- The service door to an air conditioner's fan bay has cold air at 12 °C behind it and ceiling air at 27 °C, 60 % humidity, in front. Its outside must stay above the 18.6 °C dew point. This part sees to that.
- Datum: cabinet's rear bottom edge; y forwards, z up, on the door's inner face.
- Door lips turn inwards 12 mm along the top and bottom; their inner faces are at z 7 and z 364.
- Fixed strips behind the door's side edges end in inward lips, with faces at y 386.5 and y 645. The door comes off past them.
- One screw point sticks through the door at y 525, z 354, about 7.5 mm deep.
- It must stay on when the door is handled.
- 3,000 a year.

Only a layer of insulation is needed, so this is a rectangle of 5 mm closed-cell foam with adhesive on the door side. I estimate a skin temperature of about 21 °C, some 2 °C above the dew point; a test in damp air must confirm it.

It measures 257.5 × 355 mm. That leaves 0.5 mm to the fixed strips' lips, so the foam travels with the door and doesn't drag on them. At top and bottom it stops 1 mm from the door's own lips. The bare margins are kept this small because they are where sweating would start.

The screw point is longer than the foam is thick, so a 5 mm hole lets it through. Corners have a 2 mm radius, which suits a bent steel-rule die. One stroke cuts the whole piece.

CAD program (CadQuery, mm):

```python
"""Access door lining.

Drawn flat: x is the cabinet's y (forwards) and y is its z (up), both from the rear bottom edge.
z runs outwards, so the adhesive face, against the door, is the one at z = 5.
"""

import cadquery as cq

HEIGHT = 368
T = 1
GAP = 1
KNEE = 2 * T
WALL_Z = (3, HEIGHT - 3)
SEAM = 367
RETURN_Y = 665
DOOR_Y = (SEAM + GAP / 2, RETURN_Y - GAP)
JAMB_W = 38
FOAM = 5
TRAY_LIFT = 5
DOOR_Z = (T + TRAY_LIFT, WALL_Z[1])
TOP_Z = HEIGHT - 14
TOP_BAY_SCREW = (525, TOP_Z)


def span(u, v):
    return (sum(u) / 2, sum(v) / 2), u[1] - u[0], v[1] - v[0]


JAMB_LIPS = (DOOR_Y[0] + JAMB_W / 2, DOOR_Y[1] - JAMB_W / 2)

middle, width, height = span(
    (JAMB_LIPS[0] + GAP / 2, JAMB_LIPS[1] - GAP / 2),
    (DOOR_Z[0] + KNEE, DOOR_Z[1] - KNEE),
)

result = (
    cq.Workplane("XY")
    .center(*middle)
    .rect(width, height)
    .extrude(FOAM)
    .edges("|Z")
    .fillet(2)
    .cut(cq.Workplane("XY").moveTo(*TOP_BAY_SCREW).circle(FOAM / 2).extrude(FOAM))
)
```
